Robot half of a tool changer: it is the housing and the air cylinder of the lock. Heights are from the mating face.
- Robot: ISO 9409-1-125-6-M10, with an 80 mm pilot. Mating face to robot at most 60 mm; diameter at most 220 mm.
- Lock ring: 147.95 mm flange, 16 mm thick, 1 mm proud. Six M8 threads on a 134 mm circle; two 6 mm dowels on 125 mm. The robot's six M10 bolts pass through it, with their heads sunk in its front.
- Behind it, a cylinder cover: 105.9 mm, rim 5.9 mm thick.
- Piston: 99.5 mm with an O-ring, 9 mm long, stroke 20 mm; the tool is tight at 18 mm. A magnet ring, 3 mm thick, starts 0.5 mm from its back.
- Twelve rubber seals on a 174 mm circle, 21° apart: 17.4 mm stems 10 mm deep, 20 mm heads that sink in. Each has a G3/8 side port; fitting studs are 8 mm long.
- Two G1/8 control ports.
- Signal module: flat seat, 10 mm key, four M6 at 70 × 22 mm, two 6.5 mm switches that sense the piston.
- 7 bar; tilting moment 1,200 N m.
- 300 a year.

Light, stiff and full of fits, this body is turned from 7075-T6 bar, then milled and drilled. The 148 mm pocket, the 106 mm cover seat and the 100 mm bore are cut in one chucking, so they share an axis.

The pocket is 15 mm deep, which leaves the lock ring 1 mm proud and the outer rim free to bear on the tool. The cylinder's floor is 10 mm thick within the pilot and 5 mm outside it, where the robot's flange backs it.

Control air enters through 103 mm grooves at the ends of the bore, clear of the piston seal's travel. A 30° lead-in helps that seal past the front groove. The robot's bolt holes keep 5.5 mm of wall to the grooves.

Each seal's seat opens to 21 mm over its outer 5 mm, so that the head can sink and the rubber bulge. A 9 mm way drilled from the face meets each port behind the fitting's stud. The flat lies 85 mm from the axis, with two 6.6 mm switch seats running in toward the bore.

The model, in FreeCAD:

```python
"""Master body."""

import math
import FreeCAD as App
import Part
from FreeCAD import Vector


def tan(degrees):
    return math.tan(math.radians(degrees))


def spaced(first, count):
    return [first + k * 360 / count for k in range(count)]


M6 = (6, 1, 5)
G1_8, G3_8 = (9.73, 0.907, 8.8), (16.66, 1.337, 15.25)  # ISO 228
DRILL_POINT, JIG_POINT = 140, 118  # carbide drills, and the twist drill of the port jig
EDGE = 0.5  # broken edges and the mouths of holes
THREAD_MOUTH = 0.2
TAP_LEAD = 2.5  # pitches that a tap runs on past the full thread
LEAD = 1  # lead-in of pilots and seats
OUTER_D = 200
FLAT_X = 85  # from the axis to the module flat
KEY_W, KEY_DEPTH = 10, 3  # the groove that locates a module
MODULE_PITCH = (70, 22)  # four M6 in the flat, across and along the axis
MODULE_THREAD = 9
PRY_ANGLES = (90, 217.5, 322.5)
PRY_W, PRY_DEPTH, PRY_R = 3, 3, 96
ISO_R, ISO_ANGLES = 62.5, spaced(0, 6)
ISO_PILOT_D, ISO_PIN_D, ISO_PIN_DEPTH = 80, 10, 12
ISO_PIN_ANGLES = spaced(90, 2)
M10_CLEAR = 11
PORT_COUNT, PORT_FIRST, PORT_PITCH = 12, 84, 21
PORT_ANGLES = [PORT_FIRST + k * PORT_PITCH for k in range(PORT_COUNT)]
SPOT_R = 98  # from the axis to the spot faces
PORT_SPOT_D, PORT_SPOT_ROUND, PORT_THREAD, PORT_STUD = 25, 1, 12, 8
AIR_R, AIR_D, AIR_DEPTH = 87, 10, 5
WAY_D = 9  # the bore of a fitting
WAY_R = SPOT_R - PORT_STUD - WAY_D / 2  # each air way meets its port behind the stud
MASTER_T, PILOT_H = 55, 5
MASTER_PORT_Z = -30
FLANGE_D, FLANGE_T, STANDOFF = 148, 16, 1
POCKET_DEPTH = FLANGE_T - STANDOFF
TIE_R, TIE_ANGLES = 67, spaced(15, 6)  # the screws that hold the lock ring
TIE_CLEAR = 9
TIE_BORE_D = 14
TIE_BORE_DEPTH = 13
DOWEL_ANGLES = spaced(145, 2)
DOWEL_D = 6
DOWEL_DEPTH = 10
DOWEL_PLAY = 0.05
BORE_D, STROKE = 100, 20
LOCKED = 18  # stroke at which the tool is tight
COVER_D = 106
COVER_SEAT = 6
COVER_Z = -POCKET_DEPTH - COVER_SEAT
PISTON_T = 8
PISTON_HUB = 0.5
PISTON_L = PISTON_T + 2 * PISTON_HUB
PISTON_Z = COVER_Z - STROKE - PISTON_L  # drawn back against the cylinder's floor
GALLERY_D, GALLERY_W = 103, 2  # the feeds end in grooves, clear of the seals
FEED_ANGLE, FEED_D, FEED_SPOT_D, FEED_THREAD = 45, 4, 15, 7  # lock and unlock: ISO 228 G1/8
LOCK_PORT_Z, LOCK_Z, UNLOCK_Z = -46.5, PISTON_Z + 1.5, COVER_Z - 1.5
MAGNET_T = 3
SWITCH_D, SWITCH_DEPTH, SWITCH_Y = 6.6, 32, -13
SWITCH_Z = [PISTON_Z + PISTON_HUB + MAGNET_T / 2 + stroke for stroke in (0, LOCKED)]
NOSE_ANGLE = 30
SEAT_D = 17
SEAT_DEPTH = 10
ROOM_D, ROOM_DEPTH = 21, 5  # the head sinks into this room, and the stem bulges in it


def half_section(*points):
    """Half of a turned section through (radius, z) corners."""
    corners = [Vector(r, 0, z) for r, z in points]
    return Part.Face(Part.makePolygon(corners + corners[:1]))


def point_length(d, point=DRILL_POINT):
    return d / 2 / tan(point / 2)


def tapped_depth(thread, length):
    """How deep the tap goes for this length of full thread."""
    return round(length + TAP_LEAD * thread[1], 1)


def drilled_depth(thread, length):
    """A blind thread is drilled a little deeper than it is tapped."""
    return math.ceil(2 * (tapped_depth(thread, length) + 1.5 * thread[1])) / 2


def pilot_drill(d):
    """The drill before a reamer."""
    return round(d - 0.2, 1)


def hole(*steps, mouth=0, point=180):
    """The room of a stepped hole that goes down from z = 0; steps: (diameter, depth)."""
    first = steps[0][0] / 2
    points, top = [(0, 0), (first + mouth, 0)], mouth
    for d, depth in steps:
        points += [(d / 2, -top), (d / 2, -depth)]
        top = depth
    points.append((0, -top - round(point_length(steps[-1][0], point), 3)))
    return half_section(*dict.fromkeys(points)).revolve(Vector(0, 0, 0), Vector(0, 0, 1), 360)


def tapped(thread, length, mouth=THREAD_MOUTH, point=DRILL_POINT):
    return hole((thread[0], tapped_depth(thread, length)), (thread[2], drilled_depth(thread, length)), mouth=mouth, point=point)


def reamed(d, depth):
    """A blind reamed hole, drilled a little deeper."""
    return hole((d, depth), (pilot_drill(d), depth + 1), mouth=EDGE, point=DRILL_POINT)


def port(spot_d, thread, length, point, root=0):
    """A spot-faced pipe thread that goes down from its spot face."""
    depth = OUTER_D / 2 - SPOT_R + 1
    spot = Part.makeCylinder(spot_d / 2, depth)
    if root:
        spot = spot.makeFillet(root, [e for e in spot.Edges if abs(e.CenterOfMass.z) < 1e-6])
    return spot.fuse(tapped(thread, length, EDGE, point))


def turn(angle):
    return App.Placement(Vector(0, 0, 0), App.Rotation(Vector(0, 0, 1), angle))


def on_circle(radius, angles, z, up=True):
    """Places on a bolt circle, on a face that looks up or down."""
    # local x points to the axis, which keeps the seams of the air holes inside the air ways
    facing = App.Rotation(Vector(0, 0, 1) if up else Vector(0, 1, 0), 180)
    return [turn(a) * App.Placement(Vector(radius, 0, z), facing) for a in angles]


def on_rim(radius, angles, z):
    """Places on a rim, looking outward."""
    outward = App.Rotation(Vector(1, 0, 1), 180)  # swaps x and z
    return [turn(a) * App.Placement(Vector(radius, 0, z), outward) for a in angles]


def cut(body, room, places):
    return body.cut([room.transformed(p.toMatrix()) for p in places])


def cut_module_flat(body, middle):
    """The flat with its key groove and four threads, centred on z = middle."""
    low = middle - OUTER_D / 2
    body = body.cut(Part.makeBox(OUTER_D, OUTER_D, OUTER_D, Vector(FLAT_X, -OUTER_D / 2, low)))
    body = body.cut(Part.makeBox(2 * KEY_DEPTH, KEY_W, OUTER_D, Vector(FLAT_X - KEY_DEPTH, -KEY_W / 2, low)))
    across, along = MODULE_PITCH
    places = []
    for y in (-across / 2, across / 2):
        for z in (middle - along / 2, middle + along / 2):
            places.append(App.Placement(Vector(0, y, 0), App.Rotation()) * on_rim(FLAT_X, [0], z)[0])
    return cut(body, tapped(M6, MODULE_THREAD), places)


def cut_pry_slots(body):
    """Slots in the rim of the mating face, which take a screwdriver if the halves stick."""
    half, end = PRY_W / 2, OUTER_D - PRY_R
    sides = [Vector(x, y, -PRY_DEPTH) for x, y in ((PRY_R, -half), (end, -half), (end, half), (PRY_R, half))]
    tip = Part.Arc(sides[-1], Vector(PRY_R - half, 0, -PRY_DEPTH), sides[0]).toShape()
    outline = Part.Wire(Part.makePolygon(sides).Edges + [tip])
    slot = Part.Face(outline).extrude(Vector(0, 0, 2 * PRY_DEPTH))
    return cut(body, slot, [turn(a) for a in PRY_ANGLES])


AIR_PORT = port(PORT_SPOT_D, G3_8, PORT_THREAD, JIG_POINT, PORT_SPOT_ROUND)
FEED_PORT = port(FEED_SPOT_D, G1_8, FEED_THREAD, 180)

r, bore, gallery, seat, pilot = OUTER_D / 2, BORE_D / 2, GALLERY_D / 2, COVER_D / 2, ISO_PILOT_D / 2
back, flare = -MASTER_T - PILOT_H, LEAD * tan(NOSE_ANGLE)
body = half_section(
    (FLANGE_D / 2 + EDGE, 0), (r - EDGE, 0), (r, -EDGE), (r, EDGE - MASTER_T), (r - EDGE, -MASTER_T),
    (pilot, -MASTER_T), (pilot, back + LEAD), (pilot - LEAD, back), (0, back),  # pilot of ISO 9409-1-125
    (0, PISTON_Z), (gallery, PISTON_Z), (gallery, PISTON_Z + GALLERY_W), (bore, PISTON_Z + GALLERY_W),
    (bore, COVER_Z - GALLERY_W - LEAD), (bore + flare, COVER_Z - GALLERY_W),  # lead-in for the piston seal
    (gallery, COVER_Z - GALLERY_W), (gallery, COVER_Z),
    (seat, COVER_Z), (seat, -POCKET_DEPTH - LEAD), (seat + flare, -POCKET_DEPTH),  # seat of the cover
    (FLANGE_D / 2, -POCKET_DEPTH), (FLANGE_D / 2, -EDGE),
).revolve(Vector(0, 0, 0), Vector(0, 0, 1), 360)
body = cut_module_flat(body, -MASTER_T / 2)
body = cut_pry_slots(body)
beside = App.Placement(Vector(0, SWITCH_Y, 0), App.Rotation())
body = cut(body, hole((SWITCH_D, SWITCH_DEPTH), mouth=EDGE, point=DRILL_POINT), [beside * on_rim(FLAT_X, [0], z)[0] for z in SWITCH_Z])
# Pass-throughs
body = cut(body, hole((ROOM_D, ROOM_DEPTH), (AIR_D, SEAT_DEPTH + AIR_DEPTH)), on_circle(AIR_R, PORT_ANGLES, 0))
body = cut(body, hole((SEAT_D, SEAT_DEPTH - ROOM_DEPTH), mouth=EDGE), on_circle(AIR_R, PORT_ANGLES, -ROOM_DEPTH))
body = cut(body, hole((WAY_D, -MASTER_PORT_Z), point=DRILL_POINT), on_circle(WAY_R, PORT_ANGLES, 0))
body = cut(body, AIR_PORT, on_rim(SPOT_R, PORT_ANGLES, MASTER_PORT_Z))
# Lock and unlock feeds
for port_z, feed_z in ((LOCK_PORT_Z, LOCK_Z), (UNLOCK_Z, UNLOCK_Z)):
    body = cut(body, FEED_PORT, on_rim(SPOT_R, [FEED_ANGLE], port_z))
    body = cut(body, hole((FEED_D, SPOT_R - gallery), point=DRILL_POINT), on_rim(SPOT_R, [FEED_ANGLE], feed_z))
# Robot bolts and dowels
body = cut(body, hole((M10_CLEAR, MASTER_T), mouth=EDGE), on_circle(ISO_R, ISO_ANGLES, -MASTER_T, up=False))
body = cut(body, reamed(ISO_PIN_D, ISO_PIN_DEPTH), on_circle(ISO_R, ISO_PIN_ANGLES, -MASTER_T, up=False))
# Fastening of the lock ring
body = cut(body, hole((TIE_BORE_D, TIE_BORE_DEPTH), (TIE_CLEAR, MASTER_T)), on_circle(TIE_R, TIE_ANGLES, -MASTER_T, up=False))
body = cut(body, reamed(DOWEL_D + DOWEL_PLAY, DOWEL_DEPTH), on_circle(ISO_R, DOWEL_ANGLES, -POCKET_DEPTH))

result = body.removeSplitter()
Part.show(result)
```
